Each of a pool robot's two underwater motors sits in a pod whose open end this piece closes, to IP68, while it carries one end of the shaft; 60,000 a year, in chlorinated or salt water. From the pod's end face, with z into the pod: the bore is 32.5 mm, opened to 34.8 from z 0.4 to 2.2 for a 32 × 1.5 O-ring; a 6 × 13 × 5 bearing lies from z −1 to 4 and must slide under a wave washer that gives 15 N in a 0.9 gap before it; the shaft ends at z −1.5, and the stator starts at z 6. Three 2.9 mm screws stand on a 22 mm radius at 90°, 210° and 330°, and a 3.5 mm lead leaves 11.5 from the axis toward 90°, through a barbed grommet 7 across and 5 long.

The cap is both a seal and a bearing seat, so it must hold its size in water. PBT with 30% glass does, and injection moulding forms every diameter in one piece.

- **Seal:** the spigot is 32.4 mm under the O-ring. The gap to the pod is (34.8 − 32.4) / 2 = 1.2 mm, which squeezes the 1.5 mm cord by a fifth.
- **Centring:** three small ribs on the spigot leave only about 0.05 mm to the pod's bore. The spigot ends 0.3 mm short of the stator.
- **Bearing:** the seat is 13.02 mm, so the outer ring can slide. Its floor lies 0.9 mm before the bearing, for the washer.
- **Shaft end:** a recess clears it, and the cap bulges forward there to keep 2 mm of wall against the water.
- **Lead:** a collar 5 mm long with a 6.4 mm hole squeezes the grommet on the lead.
- **Flange:** 2.6 mm thick, with ears only at the three screws.

The model, in FreeCAD:

```python
"""Pod cap."""

import math
import FreeCAD as App
import Part
from FreeCAD import Vector

DRAFT = 0.6
SMALL_CLEAR = 3.2
THREE = (90, 210, 330)
BEARING_D = 13
BEARING_T = 5
BEARING_ZS = (-37, -73)
BEARING_SEAT = BEARING_D + 0.02
WAVE_GAP = 0.9
STATOR_D = 32
STATOR_Z = (-66, -46)
SPIGOT_D = 32.4
POD_FRONT = -72
POD_BOLTS = 22
POD_LEAD = 11.5
CAP_T = 2.6
GROMMET_D = 7
GROMMET_SEAT = 6.4
GROMMET_LENGTH = 5


def tan(degrees):
    return math.tan(math.radians(degrees))


def rod(d, root, tip, draft=0.0):
    """A round of diameter d at its tip, growing by the draft toward its root."""
    root = Vector(*root)
    way = Vector(*tip) - root
    if draft:
        return Part.makeCone(d / 2 + way.Length * tan(draft), d / 2, way.Length, root, way)
    return Part.makeCylinder(d / 2, way.Length, root, way)


def round_three(radius, angles=THREE):
    return [(radius * math.cos(math.radians(a)), radius * math.sin(math.radians(a))) for a in angles]


def make_pod_cap():
    """Holds the front bearing, which slides in its seat on a wave washer, and seals the lead. The pod's end face lies at z = -72 here, and z points into the pod."""
    r, seat, face, low = STATOR_D / 2, BEARING_SEAT / 2, POD_FRONT - CAP_T, BEARING_ZS[1]
    top, floor, end = low + BEARING_T, low - WAVE_GAP, STATOR_Z[0] - 0.3
    points = [(0, low - 3.5), (7.5, low - 3.5), (8.6, face), (r + 3.7, face), (r + 3.7, POD_FRONT), (SPIGOT_D / 2, POD_FRONT), (SPIGOT_D / 2, POD_FRONT + 2), (r, POD_FRONT + 2.3), (r - 0.04, end - 0.6), (r - 0.5, end),
              (r - 1.7, end), (r - 1.9, POD_FRONT), (seat + 2.2, POD_FRONT), (seat + 2.1, top + 0.4), (seat + 0.4, top + 0.4), (seat, top), (seat, floor), (4.6, floor), (4.5, low - 1.5), (0, low - 1.5)]
    profile = Part.makePolygon([Vector(x, 0, z) for x, z in points + points[:1]])
    cap = Part.Face(profile).revolve(Vector(0, 0, 0), Vector(0, 0, 1), 360)
    ribs = [rod(1.2, (x, y, POD_FRONT + 1), (x, y, end - 0.7), DRAFT) for x, y in round_three(SPIGOT_D / 2 - 0.62)]  # ribs centre the spigot
    lugs = [Part.makeCylinder(3.4, CAP_T, Vector(x, y, face)) for x, y in round_three(POD_BOLTS)]
    boss = rod(GROMMET_D + 3, (0, POD_LEAD, face + 0.5), (0, POD_LEAD, face - GROMMET_LENGTH), 1)
    cap = cap.multiFuse(ribs + lugs + [boss]).removeSplitter()
    holes = [rod(GROMMET_SEAT, (0, POD_LEAD, face - GROMMET_LENGTH), (0, POD_LEAD, face)), rod(4.2, (0, POD_LEAD, face), (0, POD_LEAD, POD_FRONT)),
             *(rod(SMALL_CLEAR, (x, y, face), (x, y, POD_FRONT)) for x, y in round_three(POD_BOLTS))]
    for hole in holes:
        cap = cap.cut(hole)
    return cap.removeSplitter()


result = make_pod_cap()
Part.show(result)
```
